- Dark side panel for the blue nose of a spraying drone, so that the pilot can tell which way it points.
- Sits on the nose cover's left flank, a flat PC-ABS face 128 mm long and at least 60 mm high. Datum: the flank's lower front corner.
- Styling asks for a relief that grows toward the tail, at most 15 mm proud.
- No screws through the cover: water would follow them into the electronics.
- Loads: airstream, hosing and hands only.
- 3,000 a year.

A painted patch would be flat and would wear off, so this is a separate moulding in dark PC-ABS. That is the cover's own plastic, which lets the two be welded without a hole or an adhesive.

The plate is 1.8 mm thick, 84 mm long and just under 50 mm high. It starts 42 mm from the front corner and ends at 126 mm, inside the flat part of the flank. Its front edge slants back.

The rear part rises into an 11 mm pod. Solid, that pod would sink as it cooled, so it is hollow from behind, and roof and side walls are 1.8 mm as well. The sides lean in by 25° from square, so it leaves the mould easily. They still stand at 65° to the plate, steep enough for dirt to gather at their foot, where a hose can reach it. With all the hollows facing the cover, a plain two-part mould is enough.

The part in build123d (millimetres):

```python
"""Left cheek."""

import math
from functools import cache
from build123d import *

Z = Vector(0, 0, 1)
CUT = Mode.SUBTRACT


def tan(a):
    return math.tan(math.radians(a))


def rounded(corners, inset=0.0):
    """For each corner (x, y, radius) of an outline drawn inset: where its arc starts and ends, its radius (+ turns left) and its first direction."""
    points = [Vector(c[0], c[1]) for c in corners]
    hand = math.copysign(1, sum(p.cross(q).Z for p, q in zip(points, points[1:] + points[:1])))
    arcs = []
    for k, p in enumerate(points):
        a, b = (p - points[k - 1]).normalized(), (points[(k + 1) % len(points)] - p).normalized()
        left = math.copysign(1, a.cross(b).Z)
        q = p + Z.cross(a + b) * (hand * inset / (1 + a.dot(b)))
        r = max(corners[k][2] - inset * left * hand, 0.3) if corners[k][2:] and corners[k][2] else 0
        t = r * tan(a.get_angle(b) / 2)
        arcs.append((q - a * t, q + b * t, r * left, a))
    return arcs


def outline(corners, inset=0.0, on=Plane.XY):
    arcs, edges = rounded(corners, inset), []
    for (start, end, r, way), following in zip(arcs, arcs[1:] + arcs[:1]):
        edges += [Edge.make_tangent_arc(start, way, end)] if r else []
        edges.append(Edge.make_line(end, following[0]))
    return on * Face(Wire(edges))


def pad(corners, z0, z1, draft=0.0, on=Plane.XY, mode=Mode.ADD, inset=0.0):
    """An outline extruded from z0 to z1; it narrows on the way by the draft."""
    first = outline(corners, inset, on.offset(z0))
    if not draft:
        return extrude(first, abs(z1 - z0), dir=on.z_dir * math.copysign(1, z1 - z0), mode=mode)
    return loft([first, outline(corners, inset + abs(z1 - z0) * tan(draft), on.offset(z1))], ruled=True, mode=mode)


@cache
def make_left_cheek():
    pod = [(88, 0.5, 1), (126, 0.5, 1), (126, 46, 2), (106, 46, 4)]
    with BuildPart() as cheek:
        pad([(42, 0.5, 1), (126, 0.5, 1), (126, 50, 2), (66, 50, 5)], 0, 1.8, 3)
        pad(pod, 0, 11, 25, inset=0.5)
        pad(pod, 0, 9.2, 25, mode=CUT, inset=2.5)
    return cheek.part


result = make_left_cheek()
```
